On the head of a meat slicer, a U-shaped shoe sets the slice thickness. It slides along two upright side plates, one left and one right. Design the side plate.

Datum: the inner corner of the L-shaped steel bracket that carries the plates. Sizes are given as forward / up, in mm.

- The bracket's floor is 42 deep, its upright 33 high at the right plate and 37 to 43 at the left, and the bend between them has an inner radius of 4.
- The shoe slides on the outer face. It needs an M4 screw at 18/7 and a pressed 4 mm pin at 42/7.
- The right plate also carries a splash guard on two M4 screws, at 18/27 and 41/27.
- The shoe's front wall comes back to 55.7 forward, and the bends into its sides, of inner radius 4, to 51.7.
- The meat pushes the shoe back with 30 N.
- It is washed daily.
- 240 a year, two per head.

The plate has to hold threads and a pressed pin and otherwise stay flat. I laser-cut it from 4.76 mm 304, which gives an M4 screw nearly seven turns without a nut to trap meat.

It is 51 mm long, so it keeps 4.7 mm from the shoe's front wall, ends 0.7 mm short of the shoe's bends and has 6 mm of metal in front of the pin's hole. Its rear edge is 33 mm high to match the bracket's upright on the right, and the top rises to 37 mm at the front. The lower rear corner is rounded to 4 mm and sits in the bracket's bend, ready for welding along both edges.

The pin's hole is reamed to 3.98 mm for the press fit. The right plate has three holes tapped M4, the left only the one at 18/7. The same part on both sides would leave the two holes for the splash guard open on the left, where their threads would trap meat. This makes two parts of 120 a year each. The program builds the left plate, then the right one from it with the two holes added, and ends in the right one.

CAD program (build123d, mm):

```python
"""Head cheeks, left and right."""

from build123d import *

SKIN = 1.52
SHEET = 1.9
BRACKET = 3.04
GUSSET = 4.76
BEND_R = {SKIN: 2, SHEET: 2, BRACKET: 4}
DOWEL = {3: 2.98, 4: 3.98}
CHEEK_SIZE = (51, 37)
SHOE_Z = (1, 13)
SHOE_PINS = (18, 42)
SPLASH_SCREWS = [(y, 27) for y in (18, 41)]
WAYS = {"+X": (1, 0, 0), "-X": (-1, 0, 0), "+Y": (0, 1, 0), "-Y": (0, -1, 0), "+Z": (0, 0, 1), "-Z": (0, 0, -1)}


def outline(corners):
    """A polygon; a third number rounds that corner."""
    with BuildSketch() as sketch:
        Polygon(*[corner[:2] for corner in corners], align=None)
        for u, v, radius in (corner for corner in corners if len(corner) == 3):
            fillet(sketch.vertices().sort_by_distance((u, v, 0))[0], radius)
    return sketch.sketch


def circles(d, points=((0, 0),)):
    with BuildSketch() as sketch:
        with Locations(*points):
            Circle(d / 2)
    return sketch.sketch


def across(axis, level):
    return {"X": Plane.YZ.offset(level), "Y": Plane.XZ.offset(-level), "Z": Plane.XY.offset(level)}[axis]


def pad(axis, start, end, sketch, mode=Mode.ADD):
    extrude(across(axis, min(start, end)) * sketch, amount=abs(end - start), dir=WAYS["+" + axis], mode=mode)


def cut(axis, start, end, sketch):
    pad(axis, start, end, sketch, Mode.SUBTRACT)


def holes(axis, start, end, d, points=((0, 0),)):
    cut(axis, start, end, circles(d, points))


SHOE_LEVEL = sum(SHOE_Z) / 2

with BuildPart() as left_cheek:
    pad("X", 0, GUSSET, outline([(0, 0, BEND_R[BRACKET]), (CHEEK_SIZE[0], 0, 3), (CHEEK_SIZE[0] - 4, CHEEK_SIZE[1], 3), (0, CHEEK_SIZE[1] - 4)]))
    holes("X", 0, GUSSET, 4, [(SHOE_PINS[0], SHOE_LEVEL)])
    holes("X", 0, GUSSET, DOWEL[4], [(SHOE_PINS[1], SHOE_LEVEL)])

with BuildPart() as right_cheek:
    add(left_cheek.part)
    holes("X", 0, GUSSET, 4, SPLASH_SCREWS)  # only the right plate carries the splash guard

result = right_cheek.part
```
